- Job: four brackets hold two moulded insulating bases, with their contacts and fuses, above the back of a switch box.
- Quantity: 6,000 a year.
- Box back: flat 1.5 mm steel sheet. The bracket must be fixed permanently to its inner face, with access only from above and below before the bases go in.
- Moulded base: its flat underside lies 63.5 mm above that inner face. Two M6 screws, 30 mm apart, come down through it into each bracket. The bases are fitted from above, when nobody can reach a loose nut.
- Load: even if the whole unit's 264 N rested on the four brackets, each would carry 264 / 4 = 66 N, in either direction along the screws.
- Dry indoor air, inside an earthed enclosure.

I need a seat 63.5 mm above a sheet floor, with threads that hold themselves. A strip of 3 mm DC01, laser-cut and bent twice, does it. It is spot-welded to the floor and powder-coated with the box.

The strip is bent as a Z, not a C. The top leg points one way and the foot the other, so nothing overhangs the foot and a welding electrode reaches it straight from above. The foot runs 21 mm beyond the upright, enough for flat weld spots outside the 3 mm bend radius.

The top leg has two 8.7 mm holes for clinched M6 nuts, 30 mm apart. Each hole's edge is 5.6 mm from the start of the bend, so bending doesn't pull it oval.

The bracket is 50 mm wide, which leaves 10 mm from each hole's centre to the end. Even at the foot's far end, 37 mm from the screws, 66 N gives only 66 x 37 / 75 = 33 MPa.

The part in CadQuery (millimetres):

```python
"""Base bracket.

z = 0 is the outer face of the box's back. The foot stands on the inner face,
at z = 1.5, so the seat at z = 65 is 63.5 above that face.
"""

import cadquery as cq

SHEET = 1.5
STRIP = 3
M6_CLINCH = 8.7
BASE_Z = 65
BRACKET_PITCH = 30

m = STRIP / 2
web_left, web_right = 14.5 - m, 14.5 + m

bracket = (
    cq.Workplane("XZ")
    .polyline([
        (-9, BASE_Z),
        (web_right, BASE_Z),
        (web_right, SHEET + STRIP),
        (37, SHEET + STRIP),
        (37, SHEET),
        (web_left, SHEET),
        (web_left, BASE_Z - STRIP),
        (-9, BASE_Z - STRIP),
    ])
    .close()
    .extrude(25, both=True)
)

# Bends: the inside radius is one thickness
for x, z, radius in [
    (web_left, BASE_Z - STRIP, STRIP),
    (web_right, BASE_Z, 2 * STRIP),
    (web_right, SHEET + STRIP, STRIP),
    (web_left, SHEET, 2 * STRIP),
]:
    bracket = (
        bracket.edges("|Y")
        .edges(cq.selectors.NearestToPointSelector((x, 0, z)))
        .fillet(radius)
    )

bracket = (
    bracket.copyWorkplane(cq.Workplane("XY", origin=(0, 0, BASE_Z)))
    .rarray(1, BRACKET_PITCH, 1, 2)
    .hole(M6_CLINCH)
)

result = bracket
```
